Users will replace this piece themselves, with no tools or glue: it is the soft strip that lashes are pressed into on an eyelash curler.

It sits in a metal trough, 3.1 mm wide inside, with 2.0 mm walls and 0.6 mm bottom corners. From the middle, the trough follows a 17.1 mm radius for 12.5 mm each way and then runs straight. Its floor lies in a plane that drops 23° toward the ends, but levels out over the last 3.5 mm before the centre of each post. A 2.2 mm post stands on the centreline 18.1 mm along from the middle on each side, and the pad must not rub it. Two rivet heads, 2.2 mm across and 0.4 mm high, stand on the floor 5.85 mm either side of the middle.

A metal edge 0.8 mm thick presses along the centreline with up to 38 N and must never reach the walls. Expect skin contact, make-up and washing. We need 300,000 a year.

Silicone stands up to washing and make-up and is kind to skin. At about 55 Shore A it should give under the edge without being cut; that is to be tested.

The strip is 3.2 mm wide, 0.1 mm over the trough, so it holds by its own grip. Fourteen small ribs, seven a side, stand out 0.2 mm more. They end 1.9 mm up, hidden below the walls. The height is 4 mm, which leaves 2 mm above the metal for the edge to sink into, and the top corners are rounded to 1.4 mm.

Its round ends stop 0.3 mm short of the posts, which makes it 30 mm across. Two pockets underneath, 2.4 mm wide and 0.7 mm deep, clear the rivet heads so that it lies flat.

It is compression-moulded in a many-cavity tool. The parting line runs round the side, below the face that meets the lashes.

The model, in FreeCAD:

```python
"""Pad. The origin is the centre of the 17.1 mm arc: the strip's middle is at X = -17.1, with its underside at Z = 0."""

import FreeCAD as App
import Part
from FreeCAD import Vector
from math import acos, cos, radians, sin, tan

JAW_X, JAW_R, JAW_TILT = 18.9, 17.1, 23
POST_R, POST_ANGLE = 18, 60
CARRIER_W = 4.3
CARRIER_T = 0.6
EAR_BLEND = 1
PAD_H, PAD_CROWN, PAD_SHORT = 4, 1.4, 3
PAD_GRIP, RELIEF_D, RELIEF_H = 0.1, 2.4, 0.7  # the pad's oversize, and its reliefs over the rivet heads
RIB_R, RIB_OUT, RIB_TOP, RIB_PITCH = 0.6, 0.2, 1.9, 4.2  # ribs that grip the trough's walls
LINK_ANGLE = 20
SIDES = (1, -1)
FALL = tan(radians(JAW_TILT))
ARC = radians(POST_ANGLE) - acos(JAW_R / POST_R)  # beyond this angle the trough runs straight to each post
TROUGH = JAW_R * ARC + (POST_R**2 - JAW_R**2) ** 0.5
POST_X = JAW_X - POST_R * cos(radians(POST_ANGLE))
UP = Vector(0, 0, 1)


def jaw_plane(angle):
    """An upright section through the jaws: x outward, y up."""
    out = Vector(-cos(angle), sin(angle), 0)
    origin = out * JAW_R - UP * (FALL * JAW_R * (1 - cos(angle)))
    return App.Placement(origin, App.Rotation(out, UP, Vector(out.y, -out.x, 0)))


def trough_plane(s):
    """The section at s along the trough from its middle. The floor levels out before the posts."""
    angle = max(-ARC, min(ARC, s / JAW_R))
    plane = jaw_plane(angle)
    point = plane.multVec(Vector(0, 0, s - angle * JAW_R))
    blend = max(0, EAR_BLEND - FALL * (POST_X - JAW_X - point.x))
    point.z = blend**2 / (2 * EAR_BLEND) - FALL * (point.x + JAW_R)
    return App.Placement(point, plane.Rotation)


def link_seat(side):
    """The middle of a rivet head's place on the trough's floor."""
    return jaw_plane(side * radians(LINK_ANGLE)).Base


def placed(shape, placement):
    """A copy of the shape at this placement."""
    moved = shape.copy()
    moved.Placement = placement
    return moved


def boat(section, reach):
    """A section run along the trough to this distance each way, with round ends."""
    right = Part.makePlane(2 * PAD_H, 2 * PAD_H, Vector(0, -PAD_H / 2, 0))
    half = Part.Face(section).common(right).Faces[0]
    sections = [placed(section, trough_plane(reach * k / 12)) for k in range(-12, 13)]
    body = Part.makeLoft(sections, True, False, False, 8)
    for side in SIDES:
        plane = trough_plane(side * reach)
        end = placed(half, plane).revolve(plane.Base, Vector(0, 0, -side), 180)
        body = body.fuse(end)
    return body


width = CARRIER_W - 2 * CARRIER_T + PAD_GRIP

rib = Part.makeCylinder(RIB_R, RIB_TOP - CARRIER_T, Vector(0, 0, CARRIER_T))
rib = rib.makeFillet(2 * RIB_OUT, [e for e in rib.Edges if isinstance(e.Curve, Part.Circle)])

low_x, high_x = width / 2 - CARRIER_T, width / 2 - PAD_CROWN
corners = [
    Part.makeCircle(CARRIER_T, Vector(low_x, CARRIER_T, 0), UP, 270, 360),
    Part.makeCircle(PAD_CROWN, Vector(high_x, PAD_H - PAD_CROWN, 0), UP, 0, 90),
    Part.makeCircle(PAD_CROWN, Vector(-high_x, PAD_H - PAD_CROWN, 0), UP, 90, 180),
    Part.makeCircle(CARRIER_T, Vector(-low_x, CARRIER_T, 0), UP, 180, 270),
]
edges = []
for corner, following in zip(corners, corners[1:] + corners[:1]):
    edges += [corner, Part.makeLine(corner.Vertexes[-1].Point, following.Vertexes[0].Point)]
section = Part.Wire(edges)

ribs = []
for k in range(-3, 4):
    for side in SIDES:
        point = trough_plane(k * RIB_PITCH).multVec(Vector(side * (width / 2 + RIB_OUT - RIB_R), 0, 0))
        turn = 0 if side > 0 else 180  # keeps the rib's seam inside the pad
        ribs.append(rib.rotated(Vector(0, 0, 0), UP, turn).translated(point))

reliefs = [Part.makeCylinder(RELIEF_D / 2, 2 * RELIEF_H, link_seat(side) - UP * RELIEF_H) for side in SIDES]
pad = boat(section, TROUGH - PAD_SHORT).multiFuse(ribs).cut(reliefs)

result = pad
Part.show(result)
```
